A camera inside the robot looks straight up, through a round opening of 115 mm in the load plate, at a code on the rack's underside. Dust, dropped screws and fingers must not get down there. Design the window.

It goes against the plate's underside, 16 mm below the load face, so racks never touch it. The plate has four M4 threads, 9 deep, on a 140 mm circle round the opening. A bearing ring of 236 mm bore surrounds the place, and the camera leaves ample height below. Plate and window turn together above the camera, so the view must be equally good at every angle.

Count on a thumb pressing the middle with 100 N, and on frequent wiping. Our fitters will replace scratched ones, which are reached once the plate is off.

A round disc looks the same to the camera at every angle of the plate. I cut it by laser from 5 mm cast acrylic, which is clear and flat as bought and leaves the laser with a clean edge. That edge keeps stress from the cut, though, and alcohol or glass cleaner would make it craze and crack from the screw holes. So each pane must be annealed after cutting, for two hours at 80 °C with slow cooling in the oven, and wiped only with a soft cloth and mild soapy water.

The diameter is 160. That overlaps the 115 mm opening by 22.5 all round and leaves 10 mm of material outside the screws' circle, enough to keep the holes from cracking out. It also stays well inside the bearing's bore.

For a thumb's 100 N on a spot of 5 mm radius, 3F/(2πt²) × (1.35 ln(70/5) + 1) gives about 9 MPa, a small part of what acrylic bears.

The four holes are 4.5 mm, so the M4 screws don't touch their edges when the plastic grows with heat. A scratched pane comes off with those four screws.

CAD program (FreeCAD, mm):

```python
"""Camera pane. Keeps dirt and fingers from getting through the plate's opening. Its underside is z = 0; the face at z = 5 goes against the plate."""

import math
import FreeCAD as App
import Part
from FreeCAD import Vector

PANE_D = 160
PANE_T = 5
PANE_SCREW_R = 70
CLEAR = {3: 3.4, 4: 4.5, 5: 5.5, 6: 6.6, 8: 9, 10: 11, 12: 13.5}


def polar(radius, degrees, centre=(0, 0)):
    return (centre[0] + radius * math.cos(math.radians(degrees)), centre[1] + radius * math.sin(math.radians(degrees)))


def circle_of(radius, count, start=0, centre=(0, 0)):
    return [polar(radius, start + 360 * k / count, centre) for k in range(count)]


PANE_SCREWS = circle_of(PANE_SCREW_R, 4, 45)

pane = Part.makeCylinder(PANE_D / 2, PANE_T)
holes = [Part.makeCylinder(CLEAR[4] / 2, PANE_T + 2, Vector(x, y, -1)) for x, y in PANE_SCREWS]
pane = pane.cut(holes)

result = pane
Part.show(result)
```
